Please design the cover that closes the cable side of a robot's upper arm at the elbow. Under it a 16 mm bundle crosses the elbow axis and reaches 14 mm above the joint face.

Datum: the elbow axis in the aluminium joint face; y rearward, z up the arm, in mm. The face's outline wraps two circles: radius 64 about (0, 0) and radius 50 about (9, -193). It has M4 threads, 8 deep, at (0, 58.5), (9, -238), (-52, -46), (57, -46), (-42, -143) and (55, -143).

Users hang light brackets on two M4 threads at (±25, 30) on the outside. The cover comes off for service, is white, and must resist flame. IP40, 0 to 40 °C. 600 a year.

At 600 a year, a shell with bosses and sunk screws is a moulding. PC-ABS V0 gives the flame rating and takes paint.

The cover stands 19 mm high at its crown, with a 3 mm roof, so its ceiling is at 16 mm and clears the bundle by 2 mm. Its sides lean inward all the way up, which gives the mould its draft and keeps the edge soft.

Each screw stands in an 8 mm notch that opens upward as well as to the side, so no slide is needed in the mould. The head bears on 3.5 mm of plastic. The end screws are 297 mm apart. Over 20 K the cover grows about 0.28 mm more than the aluminium, so the holes are 4.8 mm.

The bracket threads are brass inserts, 6 mm long, set with heat in bosses under the crown, since threads cut in plastic would wear. If they lay 1 mm below the crown, a flat bracket would bear on the plastic and its screw would draw the brass out. So each ends flush in a round pad, 9.6 mm across, that stands 0.2 mm above the crown, and the bracket bears on the brass. The brass is only 5 mm across, so the bracket's holes must be no wider than 4.5 mm. The threads lie on the crown's edge, where the roof starts to fall away, and the pad holds the brass all round there. The inserts are set flush with the pad or up to 0.1 mm proud, never below it. The gate goes under the rear rim, out of sight; the casting needs a shallow relief there for its scar.

The model, in FreeCAD:

```python
"""Arm cable cover. The origin is on the shoulder axis, in the arm's middle plane: the joint face is at x = 97 and looks to +x, and the elbow axis is at y = 0, z = 455.
The tine is the side of the arm that the cover closes, and the heel is its lower round end."""

import math
import FreeCAD as App
import Part
from FreeCAD import Vector

ARM_LENGTH = 455
STOCK = 2  # the cutters run past the joint face by two or three times this
DRAFT = 1.5  # degrees
HEAD_ROOM = {3: 6, 4: 8, 5: 10, 6: 11, 8: 14, 10: 18}
COVER_WALL, BOSS_WALL, COVER_SEAT = 3, 2.4, 3.5  # the screws' heads bear this far above the joint face
ROOT_R = 1
COVER_HOLE = {3: 3.6, 4: 4.8}  # ISO 273 coarse, so that a cover can grow on its link
NOTCH_LONG, NOTCH_HIGH = 24, 40  # a screw stands in a notch that is open to the side
INSERT_LONG, INSERT_WALL, INSERT_PAD, INSERT_ROOM = 6, 0.5, 0.2, 1  # brass heat-set inserts, how far their pads stand above the crown, and the room under them
TINE_R = 64
TINE_OUT = 97
HEEL = (9, 262)
HEEL_R = 50
ARM_COVER_ROWS = [(94.5, 0, 0), (100, 1.2, 0.8), (106, 6, 3.8), (112, 14.5, 9.5), (116, 25, 17)]  # x, inset from the tine's outline at its tip and at its heel
ARM_COVER_SCREWS = [(0, 513.5), (9, 216.8), (-52, 409), (57, 409), (-42, 312), (55, 312)]
ARM_COVER_TAPS = [(-25, 485), (25, 485)]
ARM_COVER_THREAD = 4
OUT = Vector(1, 0, 0)


def peg(at, d, long, draft=0.0):
    """A round boss or core that runs from a point along +x."""
    narrow = d / 2 - long * math.tan(math.radians(draft))
    return Part.makeCone(d / 2, narrow, long, at, OUT) if draft else Part.makeCylinder(d / 2, long, at, OUT)


def turned(profile, at):
    """A solid of revolution about the x direction through a point, from (radius, height) corners."""
    points = [at + Vector(h, r, 0) for r, h in profile]
    return Part.Face(Part.makePolygon(points + points[:1])).revolve(at, OUT, 360)


def egg(big, big_r, small, small_r, x):
    """The outline round two circles (y, z) in the plane at x."""
    a, b = Vector(x, *big), Vector(x, *small)
    along = (b - a).normalize()
    across, lean = Vector(0, -along.z, along.y), (big_r - small_r) / (b - a).Length
    left, right = (along * lean + across * (side * math.sqrt(1 - lean**2)) for side in (1, -1))
    return Part.Wire([
        Part.Arc(a + left * big_r, a - along * big_r, a + right * big_r).toShape(),
        Part.LineSegment(a + right * big_r, b + right * small_r).toShape(),
        Part.Arc(b + right * small_r, b + along * small_r, b + left * small_r).toShape(),
        Part.LineSegment(b + left * small_r, a + left * big_r).toShape(),
    ])


def slot_outline(r, long, z):
    """A slot that runs along +x from the origin, at height z."""
    up = Vector(0, 0, 1)
    return Part.Wire([
        Part.makeCircle(r, Vector(0, 0, z), up, 90, 270),
        Part.LineSegment(Vector(0, -r, z), Vector(long, -r, z)).toShape(),
        Part.makeCircle(r, Vector(long, 0, z), up, -90, 90),
        Part.LineSegment(Vector(long, r, z), Vector(0, r, z)).toShape(),
    ])


def notch(screw, wide, floor, long=NOTCH_LONG):
    """A drafted slot of that width at the screw's seat, which stands on floor and runs outward from the screw."""
    at, a, b = Vector(TINE_OUT, *screw), Vector(TINE_OUT, *HEEL), Vector(TINE_OUT, 0, ARM_LENGTH)
    inside = a + (b - a) * min(max((at - a).dot(b - a) / (b - a).Length ** 2, 0), 1)
    away = (at - inside).normalize()
    slope = math.tan(math.radians(DRAFT))
    top_r = wide / 2 + (NOTCH_HIGH - COVER_SEAT) * slope
    floor_r = top_r - (NOTCH_HIGH - floor) * slope
    slot = Part.makeLoft([slot_outline(top_r, long, NOTCH_HIGH), slot_outline(floor_r, long, floor)], True, True)
    slot.Placement = App.Placement(at, App.Rotation(away, OUT.cross(away), OUT, "ZXY"))
    return slot


def insert_seats():
    return [Vector(ARM_COVER_ROWS[-1][0] + INSERT_PAD, *p) for p in ARM_COVER_TAPS]


def cover_outside(skin):
    """The skin and the inserts' pads, less the screws' notches and all holes."""
    r, deep = ARM_COVER_THREAD / 2 + INSERT_WALL, INSERT_LONG + INSERT_ROOM
    outside = skin.cut([notch(p, HEAD_ROOM[ARM_COVER_THREAD], COVER_SEAT) for p in ARM_COVER_SCREWS])
    outside = outside.cut([peg(Vector(TINE_OUT - 2 * STOCK, *p), COVER_HOLE[ARM_COVER_THREAD], 2 * STOCK + COVER_SEAT + 1) for p in ARM_COVER_SCREWS])
    for p in insert_seats():
        outside = outside.fuse(peg(p - OUT * COVER_WALL, 2 * (r + BOSS_WALL), COVER_WALL, DRAFT))  # the brass ends flush with this pad, so that a bracket bears on it
        outside = outside.cut(peg(p - OUT * deep, 2 * r, deep + 1))
    return outside


def cover_inside(room):
    """The room less the walls round the notches and the bosses of the inserts."""
    r, deep = ARM_COVER_THREAD / 2 + INSERT_WALL + BOSS_WALL, INSERT_LONG + INSERT_ROOM + 0.7 * COVER_WALL
    walls = [notch(p, HEAD_ROOM[ARM_COVER_THREAD] + 2 * BOSS_WALL, -3 * STOCK) for p in ARM_COVER_SCREWS]
    bosses = [turned([(0, -deep), (r, -deep), (r + 0.3, 0), (0, 0)], p) for p in insert_seats()]
    inside = room
    for features in (walls, bosses):
        old_edges = Part.Compound([e for s in [inside] + features for e in s.Edges])
        inside = inside.cut(features)
        # the roots are the edges where the features meet the room's skin, above the joint face
        roots = []
        for e in inside.Edges:
            middle = e.valueAt(e.getParameterByLength(e.Length / 2))
            if middle.x > TINE_OUT and Part.Vertex(middle).distToShape(old_edges)[0] > 0.01:
                roots.append(e)
        inside = inside.makeFillet(ROOT_R, roots)
    return inside


def moulded_cover(skin, room):
    shell = cover_outside(skin).cut(cover_inside(room))
    below = Part.makeBox(5 * STOCK, 4 * TINE_R, 2 * ARM_LENGTH, Vector(TINE_OUT - 5 * STOCK, -2 * TINE_R, 0))
    return shell.cut(below)


def tine_outline(x, tip_inset, heel_inset):
    return egg((0, ARM_LENGTH), TINE_R - tip_inset, HEEL, HEEL_R - heel_inset, x)


def arm_cover_body(wall=0.0):
    rows = [(x - wall * k / 4 - bool(wall) * (k == 0), *(inset + wall * (1 - k / 6) for inset in insets)) for k, (x, *insets) in enumerate(ARM_COVER_ROWS)]
    body = Part.makeLoft([tine_outline(*row) for row in rows], True, False, False, 8)
    if not wall:
        return body
    crown = max(body.Faces, key=lambda f: f.CenterOfMass.x)
    return body.makeFillet(4 * COVER_WALL, crown.Edges)


def make_arm_cable_cover():
    return moulded_cover(arm_cover_body(), arm_cover_body(COVER_WALL))


result = make_arm_cable_cover()
Part.show(result)
```
